On a toy car that steers by wheel drag alone, this upright carries the left side of a free 2 mm front axle, which pivots in a hole on the right, 21 mm from this piece's inner face. The axle must rest at a rear stop when driving forward and swing ahead by 7° in reverse; from the axle's straight position, the chassis plate lies 4.5 mm below, the bracket's two M2 screws are 14.5 and 24.5 mm ahead and 1 mm higher, and a battery box begins 15 mm behind. It takes 9.3 N upward from the axle, and 10,000 are needed yearly, with no money for a tool of its own.

The function is a guided slot in a flat piece, so it is laser-cut from 2 mm acrylic sheet, which needs no tool.

The slot is 2.5 mm high, which lets the 2 mm rod turn and tilt. Its rear end holds the axle straight. Ahead, it narrows to 1.5 mm, and the rod stops on the two shoulders with its centre 2.84 mm ahead of the straight position. The outer face is 23 mm from the pivot, so that gives 2.84 / 23, or 7°. The narrow part runs on to 8 mm between centres.

The piece is 34 × 10 mm and stands on the plate. At the nearer screw hole the load bends it by 9.3 × 14.5 = 135 N·mm, only about 4 MPa. Behind the slot 3.25 mm of acrylic remains. The outer corners have 1.2 mm radii.

The model, in build123d:

```python
"""Slotted upright. It lies flat, inner face on z = 0, with the origin on the straight axle; the car's nose is toward -x and its top toward +y. Going forward, drag holds the axle at the slot's rear end; in reverse it swings ahead to the shoulders, and the car turns."""

from build123d import *

FRONT_X = -50.5
TYRE_D = 30
AXLE_Z = TYRE_D / 2
SCREW_HOLE = 2.2
SHEET = 2
PLATE_TOP = 10.5
ANGLE_X = -70
ANGLE_L = 20
ANGLE_GAUGE = 5.5
ANGLE_PITCH = 5
UPRIGHT_L, UPRIGHT_H, UPRIGHT_R = 34, 10, 1.2
PIVOT_HOLE, STEER_SLOT = 2.5, 8
LOCK_SLOT, SLOT_TAIL_W = 2.5, 1.5  # the slot narrows where the axle's swing ends, and these shoulders are the steering lock
ANGLE_SCREW_X = (ANGLE_X - ANGLE_PITCH, ANGLE_X + ANGLE_PITCH)
SIDE_SCREW_Z = PLATE_TOP + ANGLE_GAUGE
slotted = True

with BuildPart() as part:
    with BuildSketch():
        with Locations((ANGLE_X - ANGLE_L / 2 - FRONT_X, PLATE_TOP - AXLE_Z)):
            RectangleRounded(UPRIGHT_L, UPRIGHT_H, UPRIGHT_R, align=Align.MIN)
        with Locations(*[(x - FRONT_X, SIDE_SCREW_Z - AXLE_Z) for x in ANGLE_SCREW_X]):
            Circle(SCREW_HOLE / 2, mode=Mode.SUBTRACT)
        if slotted:
            for length, width in ((LOCK_SLOT, PIVOT_HOLE), (STEER_SLOT, SLOT_TAIL_W)):
                with Locations((-length / 2, 0)):
                    SlotCenterToCenter(length, width, mode=Mode.SUBTRACT)
        else:
            Circle(PIVOT_HOLE / 2, mode=Mode.SUBTRACT)
    extrude(amount=SHEET)

result = part.part
```
